In the head that closes a pressure vessel, this part passes the vessel's force from a load cell to a stack of disc springs. It also lets the vessel vent when the force grows too high.

Zero is the upper face of the load cell, which is Ø32 and 8 mm high. A bore of Ø45.6 surrounds everything, and narrows to Ø40.6 in its top 6 mm. A diaphragm needs the space lower than z -9. The bore's roof is at z 27.7. Between this part and the roof stand the springs, 40 outside and 20.4 inside, 24 mm high when fitted. They bear on their outer edges. An M8 x 35 screw, its head resting on top of the 8.5 mm thick roof, preloads them to 2.14 kN through this part. The cell's 2.5 mm lead leaves from the middle of its upper face, and rises through a 4 mm bore in the screw.

It must rise 3 mm and then stop against the roof. The greatest force is 2.7 kN. Acid vapour can get in. 240 a year.

All features share one axis, so this is a turned part, in 316 for the vapour.

The springs' 24 mm under a roof at 27.7 leave 3.7 mm for the flange over the cell. Around the cell the rim reaches 6 mm further down, which centres the cell in a Ø32.1 seat and stiffens the flange. With the head open, 2.14 kN of spring force at radius 20 hangs on the stem, at radius 10. That gives 2,140 x 10 / 63 = 340 N·mm per mm of edge, or about 150 MPa in 3.7 mm; 316 yields at 205.

The outside is Ø45.52, which slides in the bore with 0.08 mm of play. A Ø20 stem guides the springs and ends 3 mm below the roof, so it is also the stop.

The stem is tapped M8 right through, which also lets the cell's lead up into the screw. The screw engages over more than 20 mm, and its preload can be set from above before the cell goes in; after that the lead stands in the key's way.

The part in build123d (millimetres):

```python
"""Plunger. Here z = 0 is the rim's lower end, 6 mm below the load cell's upper face."""

from functools import cache, wraps
from math import dist
from build123d import *

CAP_H = 10
HEAD_TRAVEL = 361
HEAD_BOTTOM = 375
LEAD_IN = 0.5


def outline(plane, points):
    """A closed sketch through (u, v) or (u, v, corner radius)."""
    with BuildSketch(plane) as sketch:
        Polygon(*[p[:2] for p in points], align=None)
        for r in {p[2] for p in points if len(p) > 2 and p[2]}:
            fillet([v for v in sketch.vertices() if any(p[2:] == (r,) and dist((v.X, v.Y), p[:2]) < 1e-6 for p in points)], r)
    return sketch.sketch


def turned(profile, mode=Mode.ADD):
    """Revolves (radius, z) about the z axis."""
    revolve(outline(Plane.XZ, profile), Axis.Z, mode=mode)


def piece(make):
    """Builds a piece once, and labels it with its name."""
    @cache
    @wraps(make)
    def labelled():
        part = make()
        part.label = make.__name__[5:].replace("_", " ").capitalize()
        return part
    return labelled


CAVITY_RIM = 34
HEAD_LOWEST = HEAD_BOTTOM - HEAD_TRAVEL
SEAT_STROKE = 3
RELIEF_LIFT = 3
RING_LEDGE = CAVITY_RIM - HEAD_LOWEST - SEAT_STROKE  # this and the next heights are above the head's lower face
DIAPHRAGM_Z = RING_LEDGE + CAP_H
CELL_Z = DIAPHRAGM_Z + 5.8
CELL_D = 32
CELL_H = 8
CELL_SEAT = 6
STACK_Z = CELL_Z + CELL_H + 3.7
STACK_H = 24
STACK_BORE = 45.6


@piece
def make_plunger():
    r, seat, deep = STACK_BORE / 2 - 0.04, CELL_D / 2 + 0.05, CELL_SEAT
    top = deep + STACK_Z - CELL_Z - CELL_H
    nose = top + STACK_H - RELIEF_LIFT
    with BuildPart() as plunger:
        turned([(seat + LEAD_IN, 0), (r - 0.5, 0), (r, 0.5), (r, top), (10, top), (10, nose - 0.5), (9.5, nose), (4, nose), (4, deep), (seat, deep), (seat, LEAD_IN)])
    return plunger.part


result = make_plunger()
```
